When a recoil starter's rope is pulled, two pawls on its reel must swing out, and they must draw in again as the rope returns. This part does both by lagging behind the reel.

- Datum: the axis of a fixed 14 mm spigot, 2.2 mm high; x points to one pawl's pivot at 20 mm. The second pawl lies opposite.
- Each pawl has a peg, 4 mm thick, that rises from 0.7 to 2.7 mm above the spigot's shoulder. The first peg stands at (18.9, 8.9) mm when drawn in and at (24.5, 7.8) mm when swung out, on the reel.
- The pull turns the reel from x toward y. The pawls must be fully out after it has gained 30°.
- On the shoulder lies a wave spring that presses with 15 N at a height of 1 mm. An 18 mm washer closes the spigot.
- A cup of 34 mm inner radius turns round it all.
- Dust and damp. 30,000 a year.

Two slots in a flat disc can steer both pegs, so nothing has to be bent or joined. I blank it from 1.21 mm steel in a compound die, which keeps the slots true to the centre hole. Tumbling takes off burrs that would catch the pegs, and zinc keeps rust away.

Each slot joins the peg's two places as the disc sees them. Drawn in, the peg is at (18.9, 8.9) mm. Swung out, with the reel 30° ahead, it is at (17.3, 19.0) mm. The straight slot between is 4.15 mm wide, so the peg slides with little play, and its ends set the 30° of lag.

The thickness sets the drag: 2.2 mm of spigot less 1.2 mm leaves the spring its 1 mm. At an assumed friction of 0.15, two faces give 2 x 15 N x 0.15 x 8 mm = 36 N·mm, enough to move light pawls and hardly felt in the rope.

A diameter of 62 mm leaves 3 mm of steel outside the slots and 3 mm to the cup.

CAD program (build123d, mm):

```python
"""Friction plate. z = 0 is its face under the washer, 2.21 mm above the spigot's shoulder; z points down to the shoulder."""

import math
from build123d import *

def polar(r, angle, at=(0, 0)):
    return at[0] + r * math.cos(math.radians(angle)), at[1] + r * math.sin(math.radians(angle))


def circle_of(count, r, start=0, at=(0, 0)):
    return [polar(r, start + k * 360 / count, at) for k in range(count)]


WAYS = {"X": Vector(1, 0, 0), "Y": Vector(0, 1, 0), "Z": Vector(0, 0, 1)}
PLANES = {"X": Plane.YZ, "Y": Plane.XZ, "Z": Plane.XY}  # a sketch across X is drawn in (y, z), across Y in (x, z), across Z in (x, y)
POST_SPIGOT = 14
PAWLS = circle_of(2, 20, 0)
PAWL_ANGLE = 97
PAWL_SWING = 37
PAWL_PEG_R = 9
PLATE_T = 1.21
PLATE_LAG = 30


def disc(d, at=(0, 0)):
    return Face(Wire.make_circle(d / 2, Plane(origin=(*at, 0))))


def link(a, b, d, d_b=None):
    """Two circles and the tangents between them."""
    ra, rb = d / 2, (d_b or d) / 2
    way, spread = math.degrees(math.atan2(b[1] - a[1], b[0] - a[0])), math.degrees(math.acos((ra - rb) / math.dist(a, b)))
    round_a = [polar(ra, way + turn, a) for turn in (spread, 180, -spread)]
    round_b = [polar(rb, way + turn, b) for turn in (-spread, 0, spread)]
    return Face(Wire([Edge.make_three_point_arc(*round_a), Edge.make_line(round_a[2], round_b[0]), Edge.make_three_point_arc(*round_b), Edge.make_line(round_b[2], round_a[0])]))


def around(sketch, count, start=0):
    return [sketch.rotate(Axis.Z, start + k * 360 / count) for k in range(count)]


def laid(sketch, axis, at):
    return Pos(WAYS[axis] * at) * (PLANES[axis] * sketch)


def prisms(sketches, axis, start, end, draft=0):
    """Sketches extruded along an axis; with draft they narrow from start to end."""
    way, out = WAYS[axis] * (end - start), []
    for sketch in sketches if isinstance(sketches, list) else [sketches]:
        solid = Solid.extrude(laid(sketch, axis, start), way)
        if draft:
            walls = [f for f in solid.faces() if abs(f.normal_at().dot(WAYS[axis])) < 0.5]
            solid = solid.draft(walls, Plane(WAYS[axis] * start, z_dir=way), draft)
        out.append(solid)
    return out


def pad(sketches, axis, start, end, draft=0):
    add(prisms(sketches, axis, start, end, draft))


def pocket(sketches, axis, start, end, draft=0):
    add(prisms(sketches, axis, start, end, draft), mode=Mode.SUBTRACT)


def peg_way():
    """Where the first pawl's peg lies in the friction plate: drawn in, and swung out."""
    out = Vector(polar(PAWL_PEG_R, PAWL_ANGLE - PAWL_SWING, PAWLS[0])).rotate(Axis.Z, PLATE_LAG)
    return polar(PAWL_PEG_R, PAWL_ANGLE, PAWLS[0]), (out.X, out.Y)


with BuildPart() as p:
    pad(disc(62), "Z", 0, PLATE_T)
    pocket([disc(POST_SPIGOT + 0.2), *around(link(*peg_way(), 4.15), 2)], "Z", 0, PLATE_T)

result = p.part
```
